Between the three limbs of a choke core and its top yoke there must be a lasting 2 mm magnetic gap, which the steel tries to close with up to 2.9 kN a limb when saturated. The limbs are 40 x 45 mm at 80 mm pitch and the yoke is 200 x 45 mm, both centred on the same datum; tie bars pass immediately in front of and behind the limbs, and crushable pips on the coil bobbins, level with the limb tops, stand 23 mm to each side of every limb's centre and must be pressed down too. The part lies against coils near 105 °C, has 240 mm of length available, and is wanted 2,000 times a year.

The gap filler must be non-magnetic, insulating and firm when hot. Aramid board does this, and 2.9 kN on 1,800 mm² is only 1.6 MPa.

One strip replaces three pads: it keeps the gap equal on all limbs and also bridges to the pips between them. The outermost pips are 103 mm from the middle, beyond the end of the yoke, so the strip is 210 mm long and overhangs the yoke by 5 mm at each end. Its 45 mm width matches the core, so the tie bars pass flat along its edges.

A plain rectangle of one thickness needs only a simple steel-rule die.

The model, in build123d:

```python
"""Yoke spacer. Lies on the limbs and on the bobbins' pips, so that the top yoke holds the coils down."""

from build123d import *

STACK = 45
YOKE_GAP = 2
YOKE_SPACER_L = 210
UP = (Align.CENTER, Align.CENTER, Align.MIN)
length = YOKE_SPACER_L
height = YOKE_GAP

with BuildPart() as block:
    Box(length, STACK, height, align=UP)

result = block.part
```
